Two drone arms end side by side in a bulkhead, and one piece must clamp both ends there. It has to come off with a hex key. Take the bulkhead's middle as x 0 and its back plane as y 0, with y outward. The arms' ends are nylon tongues 13 mm high. Their outer faces run from y 12.55 at x 7 to y 14.5 at x 20, mirrored on the other side, and the tongues reach inward to x 9. Between them is a nylon land at y 11.95, which must not take the clamping force. An M3 x 20 screw on the middle axis goes into a tapped plate that lies from y 0 to y −3. Expect 500 N from the screw; rotor torque adds about 11 N a tongue. It sits in the rain. Quantity: 120 a year.

The screw's length sets the outer face: at y 17, an M3 x 20 reaches right through the tapped plate. The back follows the tongues' two slopes, so each is pressed flat and not on an edge. In the middle the back stays at y 12.55, 0.6 mm off the land, and the whole force goes into the tongues.

That makes a bar 40 mm long, 14 high, 4.45 thick in the middle and 2.5 at its ends. With 250 N on each tongue, about 14.5 mm out, the section through the 3.4 mm hole sees 3,625 N mm on 35 mm³, or 104 MPa. Nylon, good for about 50 MPa, would give way under that; 6061-T6 bears it with more than a factor of two. The bar is milled from a block, cross-drilled in a jig, tumbled and anodised against rain. Its outer corners are rounded to 1.5 mm.

The part in CadQuery (millimetres):

```python
"""Latch. Bar that clamps the tongues of both arms into the bulkhead's jaws.

The origin is on the screw's axis, in the bulkhead's back plane. Outward is -y here, so the brief's y 17 is y -17.
"""

import math
import cadquery as cq

TUBE_L = 504
TUBE_Z = 338
M3_CLEAR = 3.4
PIN_X = 94
PIN_Y = 273
ARM_Z = 342
SWEEP = 8.5
TONGUE_T = 9
LATCH_HALF, LATCH_H, LATCH_OUT, LATCH_LAND = 20, 14, 17, 7
NOSE = cq.Vector(0, -TUBE_L / 2, TUBE_Z)
PIN_AT = cq.Vector(PIN_X, -PIN_Y, ARM_Z) - NOSE


def cos(degrees):
    return math.cos(math.radians(degrees))


def tan(degrees):
    return math.tan(math.radians(degrees))


def tongue_face(x, side):
    """Where an arm tongue's outer (-1) or inner (1) face lies, x beside the bulkhead's middle."""
    return PIN_AT.y + (PIN_X - x) * tan(SWEEP) + side * TONGUE_T / 2 / cos(SWEEP)


def latch_outline():
    return [
        (-LATCH_HALF, -LATCH_OUT),
        (LATCH_HALF, -LATCH_OUT),
        *[(x, tongue_face(abs(x), -1)) for x in (LATCH_HALF, LATCH_LAND, -LATCH_LAND, -LATCH_HALF)],
    ]


screw_hole = cq.Workplane("XZ").circle(M3_CLEAR / 2).extrude(3 * LATCH_OUT / 2, both=True)

latch = (
    cq.Workplane("XY")
    .polyline(latch_outline())
    .close()
    .extrude(LATCH_H / 2, both=True)
    .edges("|Z")
    .edges("<Y")
    .fillet(1.5)
    .cut(screw_hole)
)

result = latch
```
